Four of these wheels a year go into the drives of a small racing robot, two in each gearbox.

Each is driven by an acetal pinion of 10 teeth, module 0.5, 20° pressure angle and profile shift +0.4, at 11.5 mm centres, and must turn 3.6 times slower. It is pushed along a knurled steel seat, 3.08 mm in diameter and 5 mm long, up to a shoulder. Measured from that shoulder, the pinion's teeth are present from 0 to 4.2 mm with the shafts in mid-float.

At motor stall the tooth load is 9.4 N, and the seat must pass 84 mN m without slipping. The wheel runs at up to 2,220 rpm with a trace of grease, in rooms of varying humidity. Quiet running is welcome.

Turning 3.6 times slower than 10 teeth means 36 teeth. The pinion's outward shift is matched by -0.4 here, which keeps the 11.5 mm centres and gives an 18.6 mm tip diameter.

I hob it from PA6, which runs quietly against acetal. A 3 mm face is enough: 9.4 N gives about 21 MPa at the root. The teeth start at the shoulder, so in mid-float they lie inside the pinion's length.

The seat is the harder part. At its surface, 84 mN m is about 55 N. A hub 6 mm across and 2 mm long stretches the grip from 2.7 to 4.7 mm, the whole seat but for the lead-in. Nylon takes up moisture and its bore grows, so the 3 mm bore is 0.08 mm tight on the knurl. A 0.3 mm lead-in on the toothed side starts it straight.

The model, in CadQuery:

```python
"""Spur wheel."""

import math
import cadquery as cq

MODULE, PRESSURE_ANGLE, SHIFT, BACKLASH = 0.5, 20, 0.4, 0.04
SPUR_TEETH = 36
SPUR_W, SPUR_HUB_D, SPUR_HUB_L, SPUR_BORE = 3, 6, 2, 3
LEAD_IN = 0.3


def polar(radius, angle):
    return radius * math.cos(math.radians(angle)), radius * math.sin(math.radians(angle))


def tip_d(teeth, shift):
    return MODULE * (teeth + 2 + 2 * shift)


def gear_outline(teeth, shift):
    """Involute teeth, the first of them on +X."""
    alpha = math.radians(PRESSURE_ANGLE)
    base, tip = MODULE * teeth / 2 * math.cos(alpha), tip_d(teeth, shift) / 2
    root = tip - 2.25 * MODULE

    def involute(angle):
        return math.tan(angle) - angle

    half = (math.pi / 2 + 2 * shift * math.tan(alpha) - BACKLASH / MODULE) / teeth + involute(alpha)
    radii = [base + (tip - base) * k / 4 for k in range(5)]
    flank = [(r, math.degrees(half - involute(math.acos(base / r)))) for r in radii]
    foot, step = flank[0][1], 360 / teeth
    outline = cq.Workplane("XY").moveTo(*polar(root, -foot))
    for middle in (k * step for k in range(teeth)):
        outline = (
            outline.lineTo(*polar(base, middle - foot))
            .spline([polar(r, middle - angle) for r, angle in flank[1:]], includeCurrent=True)
            .threePointArc(polar(tip, middle), polar(tip, middle + flank[-1][1]))
            .spline([polar(r, middle + angle) for r, angle in flank[-2::-1]], includeCurrent=True)
            .lineTo(*polar(root, middle + foot))
            .threePointArc(polar(root, middle + step / 2), polar(root, middle + step - foot))
        )
    return outline.close()


wheel = (
    gear_outline(SPUR_TEETH, -SHIFT)
    .extrude(SPUR_W)
    .faces(">Z")
    .workplane(origin=(0, 0, 0))
    .circle(SPUR_HUB_D / 2)
    .extrude(SPUR_HUB_L)
    .faces("<Z")
    .workplane(origin=(0, 0, 0))
    .cskHole(SPUR_BORE, SPUR_BORE + 2 * LEAD_IN, 90)
)

result = wheel
```
